This pulley takes the drive from a rubber band to the rear axle of a small classroom car. Quantity: 10,000 a year.

The band is 1.5 mm wide and 1.2 mm thick, under 0.34 N of tension. The middle of its thickness runs at 6.2 mm diameter on the motor's pulley, and we want a reduction of about 4.8, counted at mid-thickness. The band must pull up to 9.6 mN m at the axle without slipping.

The axle is a 5 mm wooden dowel of slightly varying size, pushed in by hand. Take the band's middle plane as datum. The end of the axle's paper bearing tube, 6.5 mm outside, is 5 mm outboard, and the pulley should run 1 mm clear of it but may rub. The dowel ends 8 mm inboard. The floor is 20 mm below the axle. Pupils build it, indoors.

A ratio of 4.8 needs the middle of the band's thickness at 29.7 mm, so its inner face rides at 28.5 mm. The rim is 30 mm across, and the band, standing just proud of it, still clears the floor by 4.5 mm.

A flat groove would rely on plain friction at only 0.34 N. I use a vee with flanks at 22 degrees, and keep its floor 0.6 mm below the band, so the band wedges between the flanks. Slip then comes at about 0.34 × 29.7 = 10.1 mN m, just above the load.

It is moulded in polypropylene, with split slides for the groove. The rim is 4.4 mm wide on a 1.6 mm web with four 3 mm holes. The hub is 7 mm long, reaching 4 mm outboard to leave the 1 mm gap and 3 mm inboard, so the dowel passes right through. Six crush ribs at 4.8 mm, in a bore relieved to 5.3 mm, take up the dowel's variation.

CAD program (FreeCAD, mm):

```python
"""Axle pulley."""

import FreeCAD as App
import Part
from FreeCAD import Vector
from math import radians, sin, tan

PRESS, BORE_RELIEF = 0.2, 0.3  # a hub's crush ribs stand this much under its shaft's size, and its bore this much over
DOWEL_RIBS = (6, 0.6)
DRAFT = 1
FINE_DRAFT = 0.5
ROOT_R = 0.4
DOWEL_D = 5
HUB_R = 4.2
LEAD_IN = 0.4
BAND_W = 1.5
GROOVE_ANGLE, GROOVE_UNDER, WEDGED = 22, 0.6, 0.05  # the band bears on the vee's flanks, clear of its floor
PULLEY_D, PULLEY_RIDE, PULLEY_W, PULLEY_RIM, PULLEY_WEB = 30, 28.5, 4.4, 23.5, 1.6
PULLEY_HUB_IN, PULLEY_HUB_OUT = 3, 4
WEB_HOLE, WEB_HOLE_R, WEB_HOLES = 3, 8, 4  # their number

ORIGIN, AXIS = Vector(0, 0, 0), Vector(0, 0, 1)


def outline(points):
    """A closed outline in the XZ plane through (x, z) or (x, z, corner radius)."""
    corners = [Vector(p[0], 0, p[1]) for p in points]
    bends = []
    for i, p in enumerate(points):
        corner = corners[i]
        if len(p) == 2:
            bends.append([corner])
            continue
        radius = p[2]
        back = (corners[i - 1] - corner).normalize()
        ahead = (corners[(i + 1) % len(corners)] - corner).normalize()
        half = back.getAngle(ahead) / 2
        reach = radius / tan(half)
        middle = corner + (back + ahead).normalize() * (radius / sin(half) - radius)
        bends.append([corner + back * reach, middle, corner + ahead * reach])
    edges = []
    for i, bend in enumerate(bends):
        edges.append(Part.LineSegment(bends[i - 1][-1], bend[0]).toShape())
        if len(bend) == 3:
            edges.append(Part.Arc(*bend).toShape())
    return Part.Face(Part.Wire(edges))


def lean(height, angle=DRAFT):
    return height * tan(radians(angle))


def bore_wall(shaft, z0, z1, lead_in=LEAD_IN):
    """The corners of a press-fit bore from z0 to z1, with a lead-in at each end."""
    r, way = (shaft - PRESS) / 2, lead_in if z1 > z0 else -lead_in
    return [(r + lead_in, z0), (r, z0 + way), (r, z1 - way), (r + lead_in, z1)]


def between_ribs(z0, z1, shaft, count, width):
    """What is cored out of a press-fit bore to leave crush ribs, which take up the shaft's tolerance and spare the hub."""
    r = (shaft + BORE_RELIEF) / 2
    core = Part.makeCone(r, r - lean(z1 - z0, FINE_DRAFT), z1 - z0, Vector(0, 0, z0))
    rib = Part.makeBox(shaft / 4, width, z1 - z0, Vector(shaft / 2 - shaft / 8, -width / 2, z0))
    return core.cut([rib.rotated(ORIGIN, AXIS, i * 360 / count) for i in range(count)])


def flank(ride_d, d):
    """Half the vee's width at diameter d, where the band rides at ride_d."""
    return BAND_W / 2 - WEDGED + lean((d - ride_d) / 2, GROOVE_ANGLE)


def groove(ride_d, outer_d):
    """The corners of a pulley's vee rim, from its inner face to its outer one."""
    root_d = ride_d - 2 * GROOVE_UNDER
    floor, mouth = flank(ride_d, root_d), flank(ride_d, outer_d)
    return [(outer_d / 2, -PULLEY_W / 2), (outer_d / 2, -mouth), (root_d / 2, -floor, ROOT_R),
            (root_d / 2, floor, ROOT_R), (outer_d / 2, mouth), (outer_d / 2, PULLEY_W / 2)]


face, web, rim = PULLEY_W / 2, PULLEY_WEB / 2, PULLEY_RIM / 2
profile = outline([
    *groove(PULLEY_RIDE, PULLEY_D),
    (rim + lean(face), face, 0.4), (rim, web, 0.5), (HUB_R, web, 0.5), (HUB_R - lean(PULLEY_HUB_OUT), PULLEY_HUB_OUT),
    *bore_wall(DOWEL_D, PULLEY_HUB_OUT, -PULLEY_HUB_IN),
    (HUB_R - lean(PULLEY_HUB_IN), -PULLEY_HUB_IN), (HUB_R, -web, 0.5), (rim, -web, 0.5), (rim + lean(face), -face, 0.4)])
pulley = profile.revolve(ORIGIN, AXIS, 360)
pulley = pulley.cut(between_ribs(-PULLEY_HUB_IN, PULLEY_HUB_OUT, DOWEL_D, *DOWEL_RIBS))
hole = Part.makeCylinder(WEB_HOLE / 2, PULLEY_W, Vector(WEB_HOLE_R, 0, -face))
pulley = pulley.cut([hole.rotated(ORIGIN, AXIS, 45 + i * 360 / WEB_HOLES) for i in range(WEB_HOLES)])

result = pulley.removeSplitter()
Part.show(result)
```
